A gantry's cross beam needs a front cover that screens its belt while the carriage runs past. Depths count forward from the beam's front web, lengths from its middle. The cover rests at 29 mm on two end caps that reach from 330 to 340 mm, each with M3 threads at 335 mm, 16 mm above and below the centreline. Behind it the carriage's plate comes to 26 mm, and the two rubber buffers on either end of the carriage, 10 mm thick and 22 mm above and below the centreline, come to 28 mm; the carriage's cheeks pass above and below, 35 mm from the centreline; and a head plate runs in front at 35 mm, no further out than 308 mm. People will press on it with a finger, say 10 N. One robot takes one, so 300 a year.

There are 9 mm between carriage and head plate, and the cover has to be stiff within them over a free span of 670 mm. A folded sheet has no depth for flanges here, so I use a solid strip, flat behind and crowned in front, 4 mm thick at the edges and 5 mm in the middle. The carriage's plate is 3 mm away, but its buffers are only 1 mm away. With 2.5 mm edges and a plain back, a cover pressed with 10 N at mid-span gives 1.9 mm and rubs on them, 0.9 mm too deep. So the back has two grooves along its whole length, 8 mm wide and 2 mm deep, centred 22 mm above and below the centreline, and the thicker edges make up for the metal they take. The cover then gives 1.8 mm and stays 0.8 mm clear of the buffers. The grooves are round, with a radius of 5 mm, as square ones would leave only a thin wall beside the screw holes.

The crest ends 1 mm short of the head plate. A width of 66 mm leaves 2 mm to each cheek. The section is constant, so it is a 6063 extrusion, sawn to 680 mm to lie flush with the end caps.

The four screw holes are counterbored to a flat seat 3 mm above the back, as the crown gives the heads no level face. The heads still stand proud, which does no harm beyond the head plate's reach.

The part in CadQuery (millimetres):

```python
"""X cover. x runs along the beam from its middle; z = 0 is the cover's back, 29 mm in front of the beam's web."""

import cadquery as cq

BEAM_HALF = 330
END_CAP_T = 10
X_COVER_W = 66
X_COVER_EDGE = 4
X_CROWN = 1
X_COVER_SCREW_Y = 16
GROOVE_Y, GROOVE_R, GROOVE_DEPTH = 22, 5, 2  # room for the carriage's buffers when the cover is pressed
CLEAR = {3: 3.4, 4: 4.5, 5: 5.5, 6: 6.6, 8: 9}
COUNTERBORE = {3: 6, 4: 8, 5: 9.5}
SIDES = (-1, 1)


def crowned(width, low, edge, crest):
    return (
        cq.Workplane("YZ")
        .moveTo(-width / 2, edge)
        .lineTo(-width / 2, low)
        .lineTo(width / 2, low)
        .lineTo(width / 2, edge)
        .threePointArc((0, crest), (-width / 2, edge))
        .close()
    )


X_COVER_SEAT = 3
X_COVER_SCREWS = [(a * (BEAM_HALF + END_CAP_T / 2), b * X_COVER_SCREW_Y) for a in SIDES for b in SIDES]

grooves = (
    cq.Workplane("YZ")
    .pushPoints([(a * GROOVE_Y, GROOVE_DEPTH - GROOVE_R) for a in SIDES])
    .circle(GROOVE_R)
    .extrude(BEAM_HALF + END_CAP_T, both=True)
)

cover = (
    crowned(X_COVER_W, 0, X_COVER_EDGE, X_COVER_EDGE + X_CROWN)
    .extrude(BEAM_HALF + END_CAP_T, both=True)
    .cut(grooves)
    .copyWorkplane(cq.Workplane("XY", origin=(0, 0, X_COVER_EDGE + X_CROWN)))
    .pushPoints(X_COVER_SCREWS)
    .cboreHole(CLEAR[3], COUNTERBORE[3], X_COVER_EDGE + X_CROWN - X_COVER_SEAT)
)

result = cover
```
